Six of these keep the four axles and two arm pivots of a small remote-control loader from sliding out of its walls. Distances are inward from the wall's inner face, in mm.
- Shaft groove: floor 13 diameter, from 1.8 to 1.2; from there a cone widens to 15.7 at the wall. The shoulder at 1.8 is 14.9 across.
- Wall bore: 16, with a flattened crown whose corners lie 8.66 from the axis.
- End play wanted: 0.4.
- Room: 9.9 from the axis.
- Load: 5 N along the shaft, when the laden machine is picked up by one wheel. The shaft turns at up to 100 rpm, greased.
- Goes on and comes off sideways, with a small screwdriver.
- 360 a year.

Groove length less end play fixes the thickness: 1.8 - 0.4 = 1.4 mm. An outer diameter of 19 mm overlaps the round bore by 1.5 mm and still covers the crown's corners by 0.8 mm.

The mouth is 12 mm wide and the groove's floor 13 mm, so the jaws spread by 1 mm and snap back. Above the first 0.6 mm the bore and the jaws are bevelled to match the groove's cone. With square jaws, the cone would force them wider than the floor does.

The clip is printed flat and solid in PLA, so it bends along its layers. A flared entry guides it onto the shaft, and a notch 1.1 mm deep in each jaw takes the screwdriver. The 5 N acts along the shaft, at right angles to the way the clip comes off.

CAD program (CadQuery, mm):

```python
"""C-clip. Its face on z = 0 bears on the shaft's shoulder, 1.8 inward from the wall; z runs toward the wall. It opens toward +x."""

from math import cos, radians, sin
import cadquery as cq

END_PLAY = 0.4  # along a shaft
JOURNAL_PLAY = 0.3  # across a running bore; journals and gear teeth are greased with PTFE grease
BORE_D = 16  # axles and arm pivots; it passes a gearmotor
JOURNAL_D, GROOVE_D = BORE_D - JOURNAL_PLAY, 13
CLIP_T, CLIP_D, CLIP_MOUTH, CLIP_LAND = 1.4, 19, 12, 0.6
PRY_NOTCH, PRY_ANGLE = (1.1, 1.6), 72  # deep and wide, in each jaw


def polar(r, angle, about=(0, 0)):
    return about[0] + r * cos(radians(angle)), about[1] + r * sin(radians(angle))


slope = (JOURNAL_D - GROOVE_D) / 2 / (CLIP_T + END_PLAY - CLIP_LAND)
bore = GROOVE_D / 2 + 0.05
clip = (
    cq.Workplane("XZ")
    .polyline([(bore, 0), (CLIP_D / 2, 0), (CLIP_D / 2, CLIP_T), (bore + slope * (CLIP_T - CLIP_LAND), CLIP_T), (bore, CLIP_LAND)])
    .close()
    .revolve(360, (0, 0, 0), (0, 1, 0))
)

# mouth with a lead-in
throat, flare = (3.6, CLIP_MOUTH / 2), polar(10, 25, (3.6, CLIP_MOUTH / 2))
mouth = (
    cq.Workplane("XY")
    .polyline([(0, -throat[1]), (throat[0], -throat[1]), (flare[0], -flare[1]), flare, throat, (0, throat[1])])
    .close()
    .extrude(CLIP_T)
)

# notches for a small screwdriver
notches = (
    cq.Workplane("XY")
    .polarArray(CLIP_D / 2, -PRY_ANGLE, 2 * PRY_ANGLE, 2)
    .rect(2 * PRY_NOTCH[0], PRY_NOTCH[1])
    .extrude(CLIP_T)
)

# the jaws are bevelled like the groove's flank, so that they spread no further there than at its floor
top = CLIP_MOUTH / 2 + slope * (CLIP_T - CLIP_LAND)
bevel = (
    cq.Workplane("YZ")
    .polyline([(-throat[1], CLIP_LAND), (throat[1], CLIP_LAND), (top, CLIP_T), (-top, CLIP_T)])
    .close()
    .extrude(CLIP_D / 2)
)

result = clip.cut(mouth).cut(notches).cut(bevel)
```
